Where a 1.2 mm wire rope passes a robot's knee, it must run close to the axis, so that bending the knee from 0 to 70° hardly changes its length. Design the carrier for two grooved ball-bearing sheaves, 13 mm across, 6 mm wide, with a 4 mm bore and an 11 mm groove root. It sits on the end of the thigh's fixed knee shaft, a hardened pin of 5.95 mm that reaches from 31 to 41 mm outboard of the leg's centre plane; the rope runs at 44.8 mm, under 152 N even with the knee bent. Two are needed each year.

The rope should pass between the sheaves, right at the axis. I set them 6.7 mm to either side, which leaves 0.4 mm between the rims and 2.4 mm between the groove roots for the 1.2 mm rope. Between the pin's bore and each M4 thread, 1.7 mm of metal remains.

The body is a milled aluminium block of 26 × 18 × 10 mm. It uses the pin's whole length, and a 0.8 mm washer under each sheave brings the grooves to the rope's plane.

At 70° the rope presses on one sheave with 2 × 152 × sin 35° = 174 N and twists the block by about 0.67 N m. Two M3 screws, from above and below, grip the round pin, so the block can be turned into line first. At 1 kN each and a friction of 0.15 they hold 0.9 N m. That margin is small, so the screws need thread lock and a check in service.

The part in build123d (millimetres):

```python
"""Rope guide.

The origin lies on the knee's axis in the middle of the block, 36 mm outboard of the leg's centre plane.
+x points outboard and +z up the thigh.
"""

from build123d import *

LEAD_IN = 0.4
PITCH = {2: 0.4, 3: 0.5, 4: 0.7, 5: 0.8}
GUIDE_T = 10
GUIDE_PIN = 6
GUIDE_SHEAVE_Y = 6.7
X = Vector(1, 0, 0)
Z = Vector(0, 0, 1)
DOWNWARD = (Align.CENTER, Align.CENTER, Align.MAX)
BOTH = (1, -1)


def drill(spots, way, d, depth):
    with Locations(*[Plane(spot, z_dir=way) for spot in spots]):
        Cylinder(d / 2, depth, align=DOWNWARD, mode=Mode.SUBTRACT)


def sink(spots, way, d, mouth):
    with Locations(*[Plane(spot, z_dir=way) for spot in spots]):
        Cone(d / 2 - 0.1, mouth / 2, (mouth - d) / 2 + 0.1, align=DOWNWARD, mode=Mode.SUBTRACT)


def tap(spots, way, size, depth, blind=True):
    drill(spots, way, size, depth)
    if blind:
        drill(spots, way, size - PITCH[size], depth + 2 * PITCH[size])


def seat(spots, way, d, depth, through=False):
    """A reamed or bored hole with a lead-in."""
    drill(spots, way, d, depth)
    sink(spots, way, d, d + 2 * LEAD_IN)
    if through:
        sink([Vector(spot) - way * depth for spot in spots], -way, d, d + 2 * LEAD_IN)


def outline(plane, corners, radius=0):
    with BuildSketch(plane, mode=Mode.PRIVATE) as shape:
        with BuildLine():
            Polyline(*corners, close=True)
        make_face()
        if radius:
            fillet(shape.vertices(), radius)
    return shape.sketch


def slab(plane, corners, thickness, radius=0):
    extrude(outline(plane, corners, radius), thickness / 2, both=True)


with BuildPart() as guide:
    slab(Plane.YZ, [(-13, -9), (13, -9), (13, 9), (-13, 9)], GUIDE_T, 2)
    seat([(GUIDE_T / 2, 0, 0)], X, GUIDE_PIN, GUIDE_T, through=True)
    tap([(GUIDE_T / 2, s * GUIDE_SHEAVE_Y, 0) for s in BOTH], X, 4, GUIDE_T, blind=False)
    tap([(0, 0, 9)], Z, 3, 18, blind=False)

result = guide.part
```
